A robot's wrist swings between two cheeks of its forearm. One cheek needs a hollow pivot that carries the wrist outside and a drive shaft inside. Levels are measured from the wrist's middle plane outward.

1. The cheek has a 48 mm bore from level 90 to 97, then a 73 mm recess up to its outer face at 104. Four M4 threads lie on a 60 mm circle in the recess floor.
2. The wrist's bearing, 40 × 52 × 7 mm, sits at levels 80.5 to 87.5. It must be free to slide on the pivot.
3. Two bearings, 8 × 22 × 7 mm, carry the shaft. They start at levels 84 and 97 and go in from outside.
4. A plate with two M3 screws, 31 mm apart, retains them.
5. A gear hub of 15 mm reaches in from the wrist to level 84.
6. Shaft and pivot must share one axis. Side load: 300 N. Thirty a year.

Everything here is round and shares one axis, so it is a turned part. C45 gives the bearing seats a hard enough surface, and at 300 N strength is no issue: 9 mm of wall remains between journal and bore.

The journal is 39.98 mm, so the wrist's bearing slides on it. A 43 mm shoulder at level 88 stands 0.5 mm behind the bearing and limits its float. A 47.95 mm spigot centres the part in the cheek. A 72 mm flange, 7 mm thick, fills the recess flush and has four 4.5 mm screw holes.

Inside, a straight 22.01 mm bore takes both shaft bearings, so they line up. It ends in a lip at level 83.9 that stops the inner one. The lip's 18 mm hole lets the 15 mm gear hub through. Two M3 threads in the flange face take the retaining plate.

The bore opens outward and the journal points inward, so the part needs two chuckings. The second must be trued to the first.

CAD program (FreeCAD, mm):

```python
"""Trunnion."""

import FreeCAD as App
import Part
from FreeCAD import Vector
from math import cos, radians, sin


def polar(radius, angle, centre=(0, 0)):
    return (centre[0] + radius * cos(radians(angle)), centre[1] + radius * sin(radians(angle)))


def ring(diameter, count, start=0, centre=(0, 0)):
    """A bolt circle."""
    return [polar(diameter / 2, start + 360 * k / count, centre) for k in range(count)]


def row(pitch, count, middle=0):
    return [middle + pitch * (k - (count - 1) / 2) for k in range(count)]


def grid(x_pitch, y_pitch, x_count=2, y_count=2, centre=(0, 0)):
    return [(x, y) for x in row(x_pitch, x_count, centre[0]) for y in row(y_pitch, y_count, centre[1])]


CLEAR = {3: 3.4, 4: 4.5, 5: 5.5, 6: 6.6, 8: 9, 10: 11, 12: 13.5, 16: 17.5, 20: 22, 24: 28}  # ISO 273
FORK_HALF = 104
J5_SEAT = 97
TRUNNION_FLANGE, TRUNNION_BODY, TRUNNION_SCREWS = 72, 48, ring(60, 4, 45)
RETAINER_SCREWS = grid(0, 31, 1)


def bore(d, low, high, points):
    return [Part.makeCylinder(d / 2, high - low, Vector(x, y, low)) for x, y in points]


PITCH = {3: 0.5, 4: 0.7, 5: 0.8, 6: 1, 8: 1.25, 10: 1.5, 12: 1.75, 16: 2, 20: 2.5, 24: 3}  # ISO 261


def tap_drill(d):
    return round(d - PITCH[d] + 0.01, 1)


def tapped(points, d, top, depth):
    """A blind thread's drill goes three pitches deeper."""
    return (bore(d, top - depth, top, points)
            + bore(tap_drill(d), top - depth - 3 * PITCH[d], top, points))


def turned(profile):
    """A body of revolution about z, from (diameter, z) round its half section."""
    points = [Vector(d / 2, 0, z) for d, z in profile]
    face = Part.Face(Part.makePolygon(points + points[:1]))
    return face.revolve(Vector(0, 0, 0), Vector(0, 0, 1), 360)


TRUNNION = ([(39, 80.5), (39.98, 81), (39.98, 88), (43, 88), (43, 89), (TRUNNION_BODY - 1.05, 89), (TRUNNION_BODY - 0.05, 89.5), (TRUNNION_BODY - 0.05, J5_SEAT), (TRUNNION_FLANGE, J5_SEAT), (TRUNNION_FLANGE, FORK_HALF)],
            [(18, 80.5), (18, 83.9), (22.01, 83.9), (22.01, FORK_HALF - 0.5), (23, FORK_HALF)])

outside, inside = TRUNNION
trunnion = turned(outside + inside[::-1])
for hole in bore(CLEAR[4], J5_SEAT, FORK_HALF, TRUNNION_SCREWS) + tapped(RETAINER_SCREWS, 3, FORK_HALF, 6):
    trunnion = trunnion.cut(hole)

result = trunnion
Part.show(result)
```
